- Takes a belt pulley's torque to the wave generator of a small strain wave gear in a robot wrist.
- Datum: outer face of the drive-side bearing; lengths run toward the gear.
- Pulley: D bore Ø5, its flat 2 mm from the axis, from −8 to 0 mm. An M3 set screw on the flat holds it. It is fitted last, from outside.
- Drive-side bearing: 5 × 10 × 4, from 0 to 4 mm. It is already in its housing when the shaft is pushed in, and takes the axial thrust.
- Fixed bore of Ø5.8 round the shaft, from 4.8 to 11.3 mm.
- Wave generator: D bore Ø6, its flat 2.6 mm from the axis, from 24.1 mm on; it must run within 0.02 mm of true.
- Second bearing: 5 × 10 × 4, from 29.1 to 33.1 mm.
- Torque up to 0.2 N m, about 3000 rpm, in grease. The belt bears 26 N in each strand, so it pulls the pulley sideways with up to 52 N.
- 120 a year.

Strength does not size this shaft: 0.2 N m in a 5 mm round is 16 × 200 / (π × 5³) = 8 MPa. The belt's 52 N, 6.2 mm out from the middle of the bearing, bends it with 32 × 52 × 6.2 / (π × 5³) = 26 MPa. Together that is √(26² + 3 × 8²) = 30 MPa, about a tenth of C45's yield strength. Fits and the order of assembly size the shaft.

The generator and the second bearing are mounted on the bench, so their seats are tight, 6.01 and 5.006 mm. The other end must slide through a bearing that is already in place, so it is 4.994 mm. The pulley then locks that bearing's inner ring against a shoulder.

That shoulder is the Ø5.5 neck, which passes the fixed 5.8 mm bore with 0.15 mm all round. Behind it the shaft grows to 6.5 mm, a step for the generator to stand against.

Two milled flats carry the torque, one for the pulley and one for the generator, so no key weakens the shaft. It is C45 bright bar, 41 mm long, turned at both ends in a collet. The generator's seat and the second bearing's are turned in one clamping, which keeps them true to each other. If the other end is 0.02 mm off after the second clamping, the generator sees 0.02 × 4.5 / 29.1 = 0.003 mm of it.

The pulley's flat runs on to 0.3 mm, under the bearing's inner ring. Inner rings come up to 0.12 mm narrower than their 4 mm. If the flat ended at 0 mm, flush with the bearing, the pulley would meet the end of the flat first and leave such a ring that much play. With the longer flat it reaches the narrowest ring with 0.3 − 0.12 = 0.18 mm to spare.

The model, in build123d:

```python
"""Pitch input shaft. z runs toward the gear, and the datum, the outer face of the drive-side bearing, is at z = -24.6."""

import math
from collections import namedtuple
from types import SimpleNamespace as Sizes
from build123d import *

JOURNAL = 0.006
CLOSE = 0.006
TIGHT = 0.01
Bearing = namedtuple("Bearing", "bore od width")
MR105 = Bearing(5, 10, 4)
CUP = Sizes(od=40, width=5, pcd=35, pitch_d=28, length=20, boss=17.5, boss_t=2.5, bore=7, boss_pcd=12.5, spigot=2.2, fit=0.01, pin=2.5, pin_length=6)
BELT_X = -28.8
PULLEY_W = 7.6
PULLEY_BORE = 5
PULLEY_FLAT = 2
PULLEY_COLLAR = 0.4
CHEEK_OUT = 26
SPIGOT_BORE = 5.8
PITCH_BOSS_X = -15.5


def broken(profile):
    """A turned outline (r, z); a third number chamfers that corner."""
    out = []
    for before, corner, after in zip(profile[-1:] + profile[:-1], profile, profile[1:] + profile[:1]):
        for other in (before, after) if len(corner) > 2 else ():
            share = corner[2] / math.dist(corner[:2], other[:2])
            out.append(tuple(c + (o - c) * share for c, o in zip(corner[:2], other[:2])))
        out += [corner] if len(corner) == 2 else []
    return out


def outline(points, plane=Plane.XZ):
    """A closed outline as a face on a plane."""
    return plane * Face(Wire.make_polygon([(*p, 0) for p in broken(list(points))]))


def inner_land(bearing):
    """Diameter of a shoulder that touches only the inner ring."""
    return bearing.bore + 0.3 * (bearing.od - bearing.bore)


UP = (Align.CENTER, Align.CENTER, Align.MIN)
DOWN = (Align.CENTER, Align.CENTER, Align.MAX)
PULLEY_END, PULLEY_BACK = BELT_X - PULLEY_W / 2, BELT_X + PULLEY_W / 2 + PULLEY_COLLAR
PULLEY_SEAT = (PULLEY_BORE + JOURNAL) / 2
PULLEY_FLAT_END = PULLEY_BACK + 0.3  # under the inner ring, so that the pulley reaches a ring that is 0.12 narrow
SPLINE_X = PITCH_BOSS_X + CUP.length - CUP.width
LID_X = SPLINE_X + CUP.width
CAM_SEAT = 6
CAM_FLAT = 2.6
BELT_FLOOR = 1.4
INPUT_BEARING_X, INPUT_NECK, INPUT_COLLAR_X = BELT_FLOOR - CHEEK_OUT, SPIGOT_BORE - 0.3, PITCH_BOSS_X + CUP.boss_t + 0.5
INPUT_SLIP, CAM_JOURNAL = (MR105.bore - CLOSE) / 2, (CAM_SEAT + TIGHT) / 2  # the shaft slides into the drive-side bearing, and the pulley locks it there
INPUT_PROFILE = [(0, PULLEY_END), (INPUT_SLIP, PULLEY_END, 0.3), (INPUT_SLIP, INPUT_BEARING_X + MR105.width), (INPUT_NECK / 2, INPUT_BEARING_X + MR105.width), (INPUT_NECK / 2, INPUT_COLLAR_X),
                 (inner_land(MR105) / 2, INPUT_COLLAR_X), (inner_land(MR105) / 2, SPLINE_X), (CAM_JOURNAL, SPLINE_X), (CAM_JOURNAL, LID_X, 0.2), (PULLEY_SEAT, LID_X),
                 (PULLEY_SEAT, LID_X + MR105.width, 0.3), (0, LID_X + MR105.width)]

with BuildPart() as part:
    revolve(outline(INPUT_PROFILE), Axis.Z)
    with Locations((0, PULLEY_FLAT + 1, PULLEY_FLAT_END)):
        Box(PULLEY_BORE, 2, PULLEY_FLAT_END - PULLEY_END, align=DOWN, mode=Mode.SUBTRACT)
    with Locations((0, CAM_FLAT + 1, SPLINE_X)):
        Box(CAM_SEAT, 2, CUP.width, align=UP, mode=Mode.SUBTRACT)

result = part.part
```
